Under the tip of a collector's arm hangs a paddle that leans on each test tube and feels the next one arrive. Design its body. Datum: its upright hinge axis and the arm's underside; x with the tubes' travel, y away from them.

- Arm: 5.1 mm bore up to z 11, where a 3.2 mm snap ring holds the paddle. The underside is recessed by 2 mm.
- A return spring, 0.9 N, hooks on above the arm's floor, below z 8.6. It is reached through a short slot, 2.6 mm wide at radius 9.5, for 7 degrees of swing.
- The face is a 1 mm plastic plate on two 1.4 mm pegs at x −1.2, z −4 and −17. Beyond x 2.4 it is a flap that bends back 4.5 degrees.
- The flap presses a switch, 3.5 × 6 × 1.8 mm, at x 12, z −12.5. Its button stands 1.2 mm higher, and closes after 0.4 mm of its 1 mm travel. The switch's flat cable, 2.5 mm wide, rises into the arm at x 5.8.

Tube tops stand at z −26. Tracks of 18 mm tubes leave 6.3 mm between them. The tubes push with 0.45 N. 3,000 a year.

The blade reaches down to z −31, so it overlaps the tubes by 5 mm. With its face it is 5 mm thick, but below z −20 the back is cut away. That leaves 3.9 mm, tapering toward the leading edge, to pass between tracks 6.3 mm apart.

Behind the flap the body is relieved by 1.3 mm. At its free edge, x 17, the flap moves 14.6 × tan 4.5° = 1.15 mm, so it has room for the whole 4.5 degrees. A deeper pocket with a 1 mm floor holds the switch in a low frame, and two 1.5 mm holes take the face's pegs.

The hinge shaft is part of the body: 4.88 mm across, with the ring's groove just above z 11. A 2.4 mm pin at x 9.5 rises through the arm's slot for the spring, and the slot's ends limit the swing.

Glass-filled nylon keeps shaft and thin blade stiff. The mould parts along the shaft, so shaft, groove and pin need no slides.

The part in CadQuery (millimetres):

```python
"""Sensor body."""

import cadquery as cq

SENSOR_X, SENSOR_Z, SENSOR_STEP, SENSOR_T, FACE_T = (-5, 17), (-31, 1.5), (4.3, -2.5), 5, 1
NOSE = [(0, 2.3), (2, 0.8), (6, 0)]  # run and rise: a steep tip that catches a tube, and a shallow ramp that the tube lifts
NOSE_T, BODY_HEEL = 0.7, -3.8
BLADE_Z, BLADE_BACK, BLADE_TAPER = -20, 1.4, (3, 0.8)  # the lower end is thinned, and tapers to the nose: it passes between tracks of 18 mm tubes with 0.5 to spare
SENSOR_POST, SENSOR_PIN_X = 4.4, 9.5
SENSOR_SHAFT_D, SENSOR_BOSS_TOP, SENSOR_PIN_D = 5, 11, 2.4
SENSOR_SWITCH, SENSOR_SWITCH_AT, SENSOR_FLOOR = (3.5, 6), (12, -12.5), 1
FACE_PEGS = [(-1.2, -4), (-1.2, -17)]
FACE_PEG_D = 1.4
FACE_HINGE, FLAP_GAP = (2.4, 2, 0.2), 1.3  # hinge: place, land, thickness
HOOK_TOP = 8.6

SENSOR_RIM = SENSOR_T / 2 - FACE_T
SENSOR_HEAD_Z = SENSOR_Z[1] - 2.5


def face_line(behind):
    """The plan of the sensor's face from nose to tip, so far behind its outer side; the nose ends thinner."""
    y = -SENSOR_T / 2
    return [*[(SENSOR_X[0] + run, y + up + (behind if run else min(behind, NOSE_T))) for run, up in NOSE], (SENSOR_X[1], y + behind)]


x1, (z0, z1), (xs, zs), half = SENSOR_X[1], SENSOR_Z, SENSOR_STEP, SENSOR_T / 2
floor, hinge = SENSOR_FLOOR - half, FACE_HINGE[0] - FACE_HINGE[1] / 2

part = (
    cq.Workplane("XZ")
    .polyline([(BODY_HEEL, z0), (x1, z0), (x1, zs), (xs, zs), (xs, z1), (BODY_HEEL, z1)])
    .close()
    .extrude(half, both=True)
)
part = part.edges("|Y and >X").edges(">Z").fillet(1.5)
part = part.edges("|Y and <Z").fillet(2.2)
face = (
    cq.Workplane("XY", origin=(0, 0, z0))
    .polyline([*face_line(FACE_T), (x1, -SENSOR_T), (SENSOR_X[0], -SENSOR_T)])
    .close()
    .extrude(z1 - z0)
)
part = part.cut(face)

# Room for the flap to bend into, the thin lower end, and the switch's seat
flap_room = (
    cq.Workplane("XZ", origin=(0, FLAP_GAP - SENSOR_RIM, 0))
    .polyline([(hinge, z0), (x1, z0), (x1, z1), (hinge, z1)])
    .close()
    .extrude(half - SENSOR_RIM + FLAP_GAP)
)
blade = (
    cq.Workplane("XY", origin=(0, 0, z0))
    .polyline([
        (BODY_HEEL, BLADE_BACK - BLADE_TAPER[1]),
        (BODY_HEEL + BLADE_TAPER[0], BLADE_BACK),
        (x1, BLADE_BACK),
        (x1, half),
        (BODY_HEEL, half),
    ])
    .close()
    .extrude(BLADE_Z - z0)
)
pocket = (
    cq.Workplane("ZX", origin=(x1 / 2 + 1, -SENSOR_RIM, SENSOR_SWITCH_AT[1]))
    .placeSketch(cq.Sketch().rect(12.4, x1 - 4.6).vertices().fillet(1))
    .extrude(SENSOR_RIM - floor, taper=1)
)
part = part.cut(flap_room).cut(blade).cut(pocket)

seat = (
    cq.Workplane("XZ", origin=(0, 0.5 - floor, 0))
    .center(*SENSOR_SWITCH_AT)
    .rect(*[s + 1.9 for s in SENSOR_SWITCH])
    .extrude(1.7)
)
switch = (
    cq.Workplane("XZ", origin=(0, -floor, 0))
    .center(*SENSOR_SWITCH_AT)
    .rect(*[s + 0.2 for s in SENSOR_SWITCH])
    .extrude(2)
)
pegs = cq.Workplane("XZ").pushPoints(FACE_PEGS).circle((FACE_PEG_D + 0.1) / 2).extrude(half, both=True)
part = part.union(seat).cut(switch).cut(pegs)

# Head and post that reach up into the arm
head = (
    cq.Workplane("XY", origin=((xs - half) / 2, 0, SENSOR_HEAD_Z))
    .rect(xs + half, SENSOR_T)
    .extrude(z1 - SENSOR_HEAD_Z)
)
post = (
    cq.Workplane("XY", origin=(SENSOR_PIN_X, (half - 1.3) / 2, zs))
    .rect(SENSOR_POST, half + 1.3)
    .extrude(z1 - zs)
)
part = part.union(head).union(post)

# Shaft with its snap ring groove, and the spring pin
r, top = SENSOR_SHAFT_D / 2 - 0.06, SENSOR_BOSS_TOP
shaft = (
    cq.Workplane("XZ")
    .polyline([(0, z1 - 1), (r, z1 - 1), (r, top), (1.6, top), (1.6, top + 0.75), (r, top + 0.75), (r, top + 2.2), (r - 0.4, top + 2.8), (0, top + 2.8)])
    .close()
    .revolve(360, (0, 0, 0), (0, 1, 0))
)
pin = (
    cq.Workplane("XY", origin=(SENSOR_PIN_X, 0, z1 - 1))
    .circle(SENSOR_PIN_D / 2)
    .extrude(HOOK_TOP - z1 + 1)
)
result = part.union(shaft).union(pin)
```
